- The shaft joins a drone motor's turning bell to its two bearings. Heights are from the motor plate's top, z = 0.
- Bearings: 4 mm bore, at z = 0 to 5 and z = 12.5 to 17.5. The balanced rotor must slide into them by hand.
- Bell: 4 mm bore from z = 18.3 to 29, with an M3 tapped hole pointing at the axis at z = 24.
- Propeller adapter on the bell: a recess 8 mm across at z = 29 to 30, then a 4 mm centring bore up to z = 34.
- Below z = 0 there is a 10 mm hole, free down to z = -7.
- Thrust pulls the bell upward with 22 N. The shaft must hold the bell down to the lower bearing.
- A wave washer round the shaft, at z = 17.5 to 18.3, pushes the bell up from the upper bearing with 10 N, to preload both bearings.
- Rocking moment up to 0.4 N m at 6,200 rpm. Drive torque goes straight from bell to adapter.
- 800 a year, used outdoors.

With no torque to carry, the shaft needs only to stay straight, fit the bearings and hold against thrust. At the upper bearing the rocking moment gives 400 N mm / 6.3 mm³ = 64 MPa, little for hardened steel.

I turn it from 420 stainless, harden it to resist wear from the sliding fit, and grind it to 4 g5, about 3.994 mm. It is 35 mm long, from z = -2 to 33, so its top centres the adapter without touching the end of the bore.

Two grooves, 3.2 mm at the bottom, take push-on circlips: one under the lower bearing, one on top of the bell, inside the adapter's recess. Thrust passes from one to the other. Even there thrust and the 10 N bearing preload give only 32 N / 8 mm² = 4 MPa.

The bell's grub screw bears in a third groove, 3.4 mm wide and 0.3 mm deep, so any burr it raises stays below the ground surface.

The model, in FreeCAD:

```python
"""Motor shaft."""

import FreeCAD as App
import Part
from FreeCAD import Vector

LEAD_IN = 0.3
BEARING_BORE = 4
SHAFT_D = BEARING_BORE - 0.006
BELL_TOP = 29
GRUB_Z = 24
GRUB_GROOVE_D = 3.4
GRUB_GROOVE_W = 3.4
SHAFT_FROM, SHAFT_TO, CLIP_GROOVE_D, CLIP_T, CLIP_PLAY = -2, 33, 3.2, 0.6, 0.05  # DIN 6799 grooves
CLIP_GROOVES = ((-CLIP_T, CLIP_PLAY), (BELL_TOP - CLIP_PLAY, BELL_TOP + CLIP_T))


def ring(d, low, high):
    """A ring about z with bore d, to cut a groove."""
    base = Vector(0, 0, low)
    return Part.makeCylinder(d, high - low, base).cut(Part.makeCylinder(d / 2, high - low, base))


shaft = Part.makeCylinder(SHAFT_D / 2, SHAFT_TO - SHAFT_FROM, Vector(0, 0, SHAFT_FROM))
shaft = shaft.makeChamfer(LEAD_IN, [e for e in shaft.Edges if isinstance(e.Curve, Part.Circle)])
for d, (low, high) in [(CLIP_GROOVE_D, groove) for groove in CLIP_GROOVES] + [(GRUB_GROOVE_D, (GRUB_Z - GRUB_GROOVE_W / 2, GRUB_Z + GRUB_GROOVE_W / 2))]:
    shaft = shaft.cut(ring(d, low, high))

result = shaft
Part.show(result)
```
